This part turns a wafer robot's rotating floor 190° each way without play, driven 7.2:1 with up to 4.8 N m by a 15-tooth AT3 pulley 93.5 mm off the axis, whose 10 mm belt runs 5.5 mm below the floor's underside, the datum. The 8 mm floor has a 20 mm bore, and at radius 38 four M4 clearance holes (45° and every 90°) and a 3 mm dowel hole (20°); on a fixed post below sit a 32 × 7 mm bearing, 11 to 18 mm down, and an 8 mm vacuum nose with an O-ring, ending 3 mm down, whose vacuum must reach an M5 fitting level with the floor's top. A 7 mm cable coil lies 15 mm down in a tray with its rim at 12.5 mm; its inner end, at radius 26, must be tied at 180° and led up between 206° and 280°. Yearly need: 200.

A reduction of 7.2 from 15 teeth asks for 108 teeth, 51.4 mm in radius at the tips. Peak torque then pulls the belt with 4.8 / 0.0516 = 93 N. The grooves are zero-gap, so no play arises here.

The part is turned from toothed aluminium bar in soft jaws, which keeps the bearing seat and the 8 mm seal bore true to the teeth. The toothed rim is 11 mm high, 1 mm more than the belt, and ends above the tray's rim. Below it a drum of 20.8 mm radius holds the bearing and stays inside the coil.

A 20 mm pilot fills the floor's bore and ends flush with its top, where the M5 port opens. Four M4 threads and a dowel take the torque. A 10 mm wide curved slot lets the cable up. Two 3 mm holes under a 12 mm well take its tie, whose head stays below the floor.

CAD program (CadQuery, mm):

```python
"""Theta pulley, as it stands: z = 0 is the drum's lower end, 18.5 mm below the floor's underside.
Names that end in _Z are heights over the robot's underside, from which the floor's underside lies at FLOOR_Z."""

import math
import cadquery as cq

SLIP = 0.03
LEAD = 0.4
TIGHT = 0.01  # interference of pressed bearing rings (ISO 286 M7, k6); dowel holes that grip are reamed so much under size
B6804_OD, B6804_WIDTH = 32, 7
OUTER_ABUT_R = 14.3
SEAL_R = 4
AT3_PITCH, AT3_CORD, AT3_TOOTH, AT3_TIP, AT3_ROOT = 3, 0.2, 1.1, 1.4, 2.35
TOOTH_LEAD = 0.8
THETA_TEETH = 108
STEADY_Z = 19
THETA_SEAL_Z = 31
COIL_RADII = (26, 63)
TIE_HOLE_D = 3
TIE_SPAN = 7
ROTARY_T = 8
FLOOR_Z = 37
FRAME_Z = FLOOR_Z + ROTARY_T
DRUM_R, DRUM_Z, THETA_TEETH_Z, THETA_PILOT_R, THETA_SCREW_R = 20.8, 18.5, 26, 10, 38
COIL_TIE_ANGLE = 180
PULLEY_WINDOW = (206, 280)
CABLE_WINDOW_W = 10


def polar(r, angle):
    return r * math.cos(math.radians(angle)), r * math.sin(math.radians(angle))


def circle_of(r, count, start=0):
    return [polar(r, start + 360 * k / count) for k in range(count)]


def arc_slot(r, angles, width, height):
    start, end = angles
    middle = (start + end) / 2
    inner, outer = r - width / 2, r + width / 2
    return (
        cq.Workplane("XY")
        .moveTo(*polar(inner, start))
        .threePointArc(polar(inner, middle), polar(inner, end))
        .tangentArcPoint(polar(outer, end), relative=False)
        .threePointArc(polar(outer, middle), polar(outer, start))
        .tangentArcPoint(polar(inner, start), relative=False)
        .close()
        .extrude(height)
    )


def pitch_r(teeth):
    return teeth * AT3_PITCH / (2 * math.pi)


def tip_r(teeth):
    return round(pitch_r(teeth) - AT3_CORD, 2)


def groove(teeth, turn=0, over=0):
    """Corners of a zero-gap groove: the belt's tooth, bent round the pulley, bears on both flanks and on the floor."""
    tip, mouth = tip_r(teeth), AT3_ROOT + (AT3_ROOT - AT3_TIP) * over / AT3_TOOTH
    corners = ((-mouth, tip + over), (-AT3_TIP, tip - AT3_TOOTH), (AT3_TIP, tip - AT3_TOOTH), (mouth, tip + over))
    return [polar(r, turn + math.degrees(width / 2 / pitch_r(teeth))) for width, r in corners]


def grooves(teeth, height):
    gaps = cq.Workplane("XY")
    for k in range(teeth):
        gaps = gaps.polyline(groove(teeth, 360 * k / teeth, over=0.2)).close()
    return gaps.extrude(height)


THETA_SCREWS, THETA_DOWEL = circle_of(THETA_SCREW_R, 4, 45), polar(THETA_SCREW_R, 20)


def tie_holes(r, angle):
    return [polar(r + s * TIE_SPAN / 2, angle) for s in (-1, 1)]


THETA_PULLEY_H, SEAT_6804_R = FLOOR_Z - DRUM_Z, (B6804_OD - TIGHT) / 2
TEETH_BOTTOM, TOP = THETA_TEETH_Z - DRUM_Z, FRAME_Z - DRUM_Z
TIP_R, PILOT_R = tip_r(THETA_TEETH), THETA_PILOT_R - SLIP / 2
BORE_R, SEAL_TOP = 2.1, THETA_SEAL_Z + 4 - DRUM_Z
ABUT_TOP, SEAT_TOP = B6804_WIDTH + 1, STEADY_Z + B6804_WIDTH - DRUM_Z
THETA_PULLEY_PROFILE = [
    (SEAT_6804_R, LEAD), (SEAT_6804_R + LEAD, 0),
    (DRUM_R - LEAD, 0), (DRUM_R, LEAD),
    (DRUM_R, TEETH_BOTTOM), (TIP_R, TEETH_BOTTOM),
    (TIP_R, THETA_PULLEY_H - TOOTH_LEAD), (TIP_R - TOOTH_LEAD, THETA_PULLEY_H),
    (PILOT_R, THETA_PULLEY_H), (PILOT_R, TOP - LEAD), (PILOT_R - LEAD, TOP),
    (BORE_R, TOP), (BORE_R, SEAL_TOP), (SEAL_R, SEAL_TOP),
    (SEAL_R, ABUT_TOP + 0.6), (SEAL_R + 0.6, ABUT_TOP),
    (OUTER_ABUT_R, ABUT_TOP), (OUTER_ABUT_R, SEAT_TOP), (SEAT_6804_R, SEAT_TOP)]

pulley = cq.Workplane("XZ").polyline(THETA_PULLEY_PROFILE).close().revolve(360, (0, 0, 0), (0, 1, 0))
pulley = pulley.cut(grooves(THETA_TEETH, THETA_PULLEY_H))
pulley = pulley.cut(arc_slot(COIL_RADII[0], PULLEY_WINDOW, CABLE_WINDOW_W, THETA_PULLEY_H))

# floor: M4 through the toothed rim
floor_holes = (
    cq.Workplane("XY", origin=(0, 0, THETA_PULLEY_H))
    .pushPoints(THETA_SCREWS)
    .circle(4 / 2)
    .extrude(-(FLOOR_Z - THETA_TEETH_Z))
)

# dowel: reamed 4 deep, over the drill's point
dowel_r, drill_r = (3 - TIGHT) / 2, 2.8 / 2
dowel_hole = (
    cq.Workplane("XZ")
    .polyline([(0, 0), (dowel_r, 0), (dowel_r, -4), (drill_r, -4), (drill_r, -4.8), (0, -4.8 - 0.6 * drill_r)])
    .close()
    .revolve(360, (0, 0, 0), (0, 1, 0))
    .translate((*THETA_DOWEL, THETA_PULLEY_H))
)

# tie well, and the cable tie's holes in its floor
tie_well = (
    cq.Workplane("XY", origin=(0, 0, THETA_PULLEY_H))
    .pushPoints([polar(COIL_RADII[0], COIL_TIE_ANGLE)])
    .circle(12 / 2)
    .extrude(-8)
)
cable_tie = (
    cq.Workplane("XY", origin=(0, 0, THETA_PULLEY_H))
    .pushPoints(tie_holes(COIL_RADII[0], COIL_TIE_ANGLE))
    .circle(TIE_HOLE_D / 2)
    .extrude(-(FLOOR_Z - THETA_TEETH_Z))
)

# port: M5, 5 deep
port = cq.Workplane("XY", origin=(0, 0, TOP)).circle(5 / 2).extrude(-5)

result = pulley.cut(floor_holes).cut(dowel_hole).cut(tie_well).cut(cable_tie).cut(port)
```
